Design the table that carries a benchtop coater's column along two rails for 400 mm, between buffers 576 mm apart, under bellows; 60 a year. From the middle of its underside, y along the travel, four size 20 ball blocks (44 wide, M5 at 32 x 36) lie at x ±56, y ±48, the left pair guiding; a ball nut's housing (52 wide, M5 at 40 x 24) at y -32, z 15; and a 124 x 176 pedestal at z 35, with M8 screws at x ±52, y -48 and 76. Cables rise at the right between y -22 and 10, with cable channel and chain bracket fastened behind; a sensor flag sits in front, the nut takes grease at y -57, screw bearings 60 wide pass below z 13, and loads are 2,100 N of thrust and 150 N hung 268 mm left.

The weight hangs to one side: 150 N x 268 mm = 40 N m, which the rails, 112 mm apart, take as a pair of 360 N forces. The table is milled from 6061 aluminium. Block seats, their shoulder and the nut housing's seat are cut in one holding, so that the screw pulls parallel to the rails.

A lip 6 mm wide and 5 mm deep bears on the left blocks' outer sides and sets the direction. The right blocks have no lip, so they can settle to their own rail.

A tunnel 64 wide and 15 high runs the whole length. It passes the screw bearings with 2 mm to spare at each side and above, and leaves a 20 mm roof under the pedestal. The cable opening is a notch 32 mm wide, open at the right edge. Because the pedestal covers the top, grease enters at the front end and reaches the nut through a 4 mm passage.

The model, in FreeCAD:

```python
"""Carriage."""

import FreeCAD as App
import Part
from FreeCAD import Vector

LEFT = Vector(-1, 0, 0)
BACK = Vector(0, 1, 0)
UP, DOWN = Vector(0, 0, 1), Vector(0, 0, -1)
PITCH = {2.5: 0.45, 3: 0.5, 4: 0.7, 5: 0.8, 6: 1, 8: 1.25, 10: 1.5, 16: 2}
CLEARANCE = {2.5: 2.9, 3: 3.4, 4: 4.5, 5: 5.5, 6: 6.6, 8: 9}
COUNTERBORE = {2.5: 5, 3: 6, 4: 8, 5: 10, 6: 11, 8: 14}
NIPPLE_THREAD = 6
NIPPLE_IN = 4


class Guide:
    """Catalogue sizes of a profile rail and its ball block."""
    def __init__(self, top, block_width, across, along):
        self.top = top
        self.block_width = block_width
        self.across = across
        self.along = along


RAIL_20 = Guide(30, 44, 32, 36)  # rail 20, square block 20
LANE_X = 156
BED_TOP = 255
SLED_Y, SLED_L, SLED_W, SLED_T, SLED_LIP_W, SLED_LIP_H = 32, 176, 160, 35, 6, 5
SLED_Z = BED_TOP + RAIL_20.top
SLED_TOP = SLED_Z + SLED_T
SLED_FRONT = SLED_Y - SLED_L / 2
RAIL_SPAN = 112
BLOCK_SPAN = 96
AXIS_H = 25
AXIS_Z = BED_TOP + AXIS_H
NUT_FLANGE_T = 10
HOUSING_H = 40
HOUSING_L = 40
TUNNEL_W, TUNNEL_H = 64, AXIS_Z + HOUSING_H / 2 - SLED_Z
GREASE_Y = -(HOUSING_L + NUT_FLANGE_T) / 2
GREASE_H = 24
GREASE_BORE = 4
GREASE_DROP = 3
GREASE_SEAT, GREASE_SEAT_DEEP = 6.5, 1.1
SENSOR_X = 61
FLAG_T = 1.5
CHAIN_MOVING = 110
CHAIN_LUG = 24
TRAY_T = 3
CABLE_WAY = (10, 42)  # y of the cable passage through carriage and pedestal
CHANNEL_T = 1
CHANNEL_LUG = 14
PEDESTAL_W = 124


def about(middle, size):
    """The two ends of a size that is centred on middle."""
    return middle - size / 2, middle + size / 2


def block(x, y, z):
    """A block between three pairs of faces."""
    return Part.makeBox(x[1] - x[0], y[1] - y[0], z[1] - z[0], Vector(x[0], y[0], z[0]))


def window(x, y, z, radius):
    """A block with rounded upright edges."""
    shape = block(x, y, z)
    upright = [e for e in shape.Edges if e.BoundBox.ZLength > (z[1] - z[0]) / 2]
    return shape.makeFillet(radius, upright)


def bore(shape, points, way, diameter, depth):
    return shape.cut([Part.makeCylinder(diameter / 2, depth, p, way) for p in points])


class Screws:
    """Like screws that do one job: the way their shanks point, and the seats of their heads in the machine."""
    def __init__(self, d, length, way, seats):
        self.d = d
        self.length = length
        self.way = way
        self.seats = seats

    def seen_from(self, at):
        """Seats in the coordinates of the piece that lies at this place."""
        return [p - at for p in self.seats]


def clearance_holes(shape, at, *sets):
    for screws in sets:
        shape = bore(shape, screws.seen_from(at), screws.way, CLEARANCE[screws.d], screws.length)
    return shape


def counterbored_holes(shape, at, *sets, deep=100):
    shape = clearance_holes(shape, at, *sets)
    for screws in sets:
        shape = bore(shape, screws.seen_from(at), screws.way * -1, COUNTERBORE[screws.d], deep)
    return shape


def tapped_holes(shape, at, *sets, past=3):
    """Threads that run so many pitches past the screws' tips."""
    for screws in sets:
        shape = bore(shape, screws.seen_from(at), screws.way, screws.d, screws.length + past * PITCH[screws.d])
    return shape


RAIL_XS = about(LANE_X, RAIL_SPAN)
TRAVEL_BLOCKS = [(x, y) for x in RAIL_XS for y in about(SLED_Y, BLOCK_SPAN)]
SLED_NIPPLE = Vector(0, -SLED_L / 2, GREASE_H)
AT_SLED = Vector(LANE_X, SLED_Y, SLED_Z)
AT_CHANNEL = Vector(LANE_X + PEDESTAL_W / 2, 0, SLED_TOP)
BLOCK_SCREWS = Screws(5, 25, DOWN, [Vector(u, v, SLED_Z + 20) for x, y in TRAVEL_BLOCKS for u in about(x, RAIL_20.across) for v in about(y, RAIL_20.along)])
HOUSING_SCREWS = Screws(5, 20, DOWN, [Vector(x, y, AXIS_Z + HOUSING_H / 2 + 12) for x in about(LANE_X, 40) for y in about(0, 24)])
TRAVEL_FLAG_SCREWS = Screws(3, 8, BACK, [Vector(SENSOR_X + x, SLED_FRONT - FLAG_T, SLED_Z + 9) for x in (31, 45)])
CHAIN_BRACKET_SCREWS = Screws(4, 10, LEFT, [Vector(LANE_X + SLED_W / 2 + TRAY_T, y, SLED_Z + 24) for y in about(CHAIN_MOVING - CHAIN_LUG / 2, 24)])
CHANNEL_SCREWS = Screws(3, 8, DOWN, [AT_CHANNEL + Vector(x, CABLE_WAY[1] + CHANNEL_LUG / 2, CHANNEL_T) for x in (5.5, 13.5)])
PEDESTAL_SCREWS = Screws(8, 30, DOWN, [Vector(x, SLED_Y + y, SLED_TOP + 16) for x in about(LANE_X, 104) for y in (-48, 76)])


lip = -(RAIL_SPAN + RAIL_20.block_width) / 2
carriage = window((lip - SLED_LIP_W, SLED_W / 2), about(0, SLED_L), (-SLED_LIP_H, SLED_T), 3)
carriage = carriage.cut(block((lip, SLED_W / 2), about(0, SLED_L), (-SLED_LIP_H, 0)))  # leaves a shoulder for the first rail's blocks
carriage = carriage.cut(block(about(0, TUNNEL_W), about(0, SLED_L), (0, TUNNEL_H)))  # passes over the screw's supports
carriage = carriage.cut(window((32, SLED_W), [y - SLED_Y for y in CABLE_WAY], (0, SLED_T), 8))
carriage = counterbored_holes(carriage, AT_SLED, BLOCK_SCREWS, HOUSING_SCREWS)
carriage = bore(carriage, [SLED_NIPPLE], BACK, NIPPLE_THREAD, 2 * NIPPLE_IN)
carriage = bore(carriage, [SLED_NIPPLE], BACK, GREASE_BORE, GREASE_Y - SLED_FRONT + GREASE_DROP)
for size, deep in ((GREASE_DROP, GREASE_H - TUNNEL_H), (GREASE_SEAT, GREASE_SEAT_DEEP)):
    carriage = bore(carriage, [Vector(0, GREASE_Y - SLED_Y, TUNNEL_H)], UP, size, deep)
carriage = tapped_holes(carriage, AT_SLED, PEDESTAL_SCREWS, TRAVEL_FLAG_SCREWS, CHAIN_BRACKET_SCREWS, CHANNEL_SCREWS)

result = carriage.removeSplitter()
Part.show(result)
```
